- In a servo motor, wires pass over a holding brake whose armature turns at 3000 rpm. This part keeps them from touching it.
- Datum: the brake body's front face z = 0, z rearward, shaft axis at the centre; angles from the horizontal, upward.
- Brake body: 80 mm across, z = 0 to 20. M3 threads in its rim at z = 8, at 20 and 160 degrees.
- Armature: 76 mm across, z = -4.5 to -0.3.
- Wires: above the brake, from about 20 to 165 degrees, no nearer than 43 mm to the axis.
- Winding in front: ends at z = -8.4, with the wires that lie on it. Bulkhead behind: z = 20.
- Load: only the wires' own springing. Warm, dry, inside the motor.
- It is fitted to the brake before the brake goes into the motor; 10,000 a year.

There are about 3 mm between the brake's rim and the wires, so the guard is thin sheet that lies on the rim: 0.8 mm galvanised DX51D, blanked with its two holes and formed to the brake's 80 mm diameter.

It is 19 mm wide, from z = -5.5 to 13.5. That covers the armature with 1 mm to spare in front, leaves 2.9 mm to the winding's wires, and gives the M3 screws a firm seat on the brake body. The armature runs 2 mm inside it.

The arc spans 170 degrees, with a straight leg of 2 mm at each end. This covers all the wires that pass over the armature, yet the ends stop above the brake's widest point, so the guard drops on from above without being sprung open. Two 3.4 mm holes, at 20 and 160 degrees, meet the brake's threads.

The model, in CadQuery:

```python
"""Lead guard. Keeps the leads off the brake's armature.

Here z = 0 is the guard's own front edge; the brake body's front face lies at z = 5.5.
GUARD_AT and GUARD_SCREW_AT are stations from the motor's mounting face, where the brake body's front face is at 169.
"""

import math
import cadquery as cq

CLEAR = {3: 3.4, 4: 4.5, 5: 5.5}
BRAKE_D = 80
GUARD_T, GUARD_W, GUARD_SPAN, GUARD_LEG = 0.8, 19, 170, 2
GUARD_AT, GUARD_SCREW_AT, GUARD_SCREWS = 163.5, 177, (20, 160)


def polar(radius, degrees):
    return radius * math.cos(math.radians(degrees)), radius * math.sin(math.radians(degrees))


def radial(radius, degrees, z):
    """A place on a round about the axis, its z outward."""
    return cq.Plane(origin=(*polar(radius, degrees), z), xDir=(0, 0, 1), normal=(*polar(1, degrees), 0))


inside, outside = BRAKE_D / 2, BRAKE_D / 2 + GUARD_T
start = 90 - GUARD_SPAN / 2
end = start + GUARD_SPAN


def leg_end(radius):
    """The foot of the right leg, which runs on straight from the arc."""
    x, y = polar(radius, start)
    dx, dy = polar(GUARD_LEG, start - 90)
    return x + dx, y + dy


(xi, yi), (xo, yo) = leg_end(inside), leg_end(outside)

guard = (
    cq.Workplane("XY")
    .moveTo(xo, yo)
    .lineTo(*polar(outside, start))
    .threePointArc((0, outside), polar(outside, end))
    .lineTo(-xo, yo)
    .lineTo(-xi, yi)
    .lineTo(*polar(inside, end))
    .threePointArc((0, inside), polar(inside, start))
    .lineTo(xi, yi)
    .close()
    .extrude(GUARD_W)
)
for a in GUARD_SCREWS:
    guard = guard.cut(
        cq.Workplane(radial(BRAKE_D / 2, a, GUARD_SCREW_AT - GUARD_AT)).circle(CLEAR[3] / 2).extrude(2, both=True)
    )

result = guard
```
